A camera looks level through a ring-shaped light, and two glass prisms then lift its view and turn it sideways to a nest; this part holds light and prisms in line on a flat base plate. Heights count from that plate: the light, 50 mm wide and 56 mm high with a 22 mm bore, sits against one side with its axis at 36.5 mm and has two M3 threads 18 mm above the axis and 18 mm to either side, while the prisms, 25 mm cubes cut in half and 20 g each, sit against the other side, centred at 36.5 and 97 mm. The view must pass from light to lower prism, the base can be reached only from above, and four are needed a year.

Both prisms must share one flat face, or the view leaves the nest. One upright plate, 6 mm thick, therefore carries everything, milled with its foot from a single block of 6061-T6.

- **Opening:** 18 mm, on the light's axis. It passes the view and leaves a 3.5 mm rim for gluing the 25 mm prism.
- **Plate:** 50 mm wide and 70 mm high, to back the light. Two M3 clearance holes take its screws.
- **Tongue:** above that it narrows to 25 mm, the prism's width, and ends at 109.5 mm, level with the upper prism's top.
- **Foot:** 24 mm long, on the prisms' side. Its two M4 holes stand 19 mm off the centreline, so screw heads and key pass beside the lower prism.

All five holes go right through. The opening is centred at 36.5 mm, where a closed plate would block the view. The light's two holes are 3.4 mm wide and lie at 54.5 mm, 18 mm to either side of the centreline; the foot's two are 4.5 mm wide and lie 17 mm from the plate's face on the light's side and 19 mm to either side. Without these four, neither the light nor the foot could be screwed on.

CAD program (CadQuery, mm):

```python
"""Light bracket."""

import cadquery as cq

PART_H = 10
BEAM = 60
TOP_Z = 770
DECK_T = 20
DECK_Z = TOP_Z + BEAM + DECK_T
DIAL_Z = 940
NEST_H = 14
POCKET = 4
PICK_Z = DIAL_Z + NEST_H - POCKET
FOOT_T = 10
LIGHT_T = 6
AXIS_Z = 36.5  # the axis of the light and the lower prism, over the base plate
PRISM, SIGHT_Z = 25, PICK_Z + PART_H - 3 - DECK_Z  # the prisms' size, and the view's height at the nest over the underside of the base plate, which is FOOT_T thick

half = [(25, 0), (25, 70), (PRISM / 2, 70), (PRISM / 2, SIGHT_Z - FOOT_T + PRISM / 2)]  # the tongue carries the upper prism
part = (
    cq.Workplane("YZ")
    .polyline(half + [(-y, z) for y, z in half[::-1]])
    .close()
    .extrude(LIGHT_T)
)
part = part.edges("|X").filter(lambda e: abs(e.Center().z - 70) < 1 and abs(e.Center().y) < 20).fillet(6.5)
part = part.edges("|X").filter(lambda e: abs(e.Center().z - 70) < 1 and abs(e.Center().y) > 24).fillet(3)

foot = cq.Workplane("XY").box(24, 50, LIGHT_T, centered=(False, True, False))
part = part.union(foot)

view = cq.Workplane("YZ").center(0, AXIS_Z).circle(18 / 2).extrude(LIGHT_T)  # the view passes here
light_screws = (  # the light's M3 screws
    cq.Workplane("YZ")
    .pushPoints([(-18, AXIS_Z + 18), (18, AXIS_Z + 18)])
    .circle(3.4 / 2)
    .extrude(LIGHT_T)
)
foot_screws = (  # the foot's M4 screws, beside the lower prism
    cq.Workplane("XY")
    .pushPoints([(17, -19), (17, 19)])
    .circle(4.5 / 2)
    .extrude(LIGHT_T)
)

result = part.cut(view).cut(light_screws).cut(foot_screws)
```
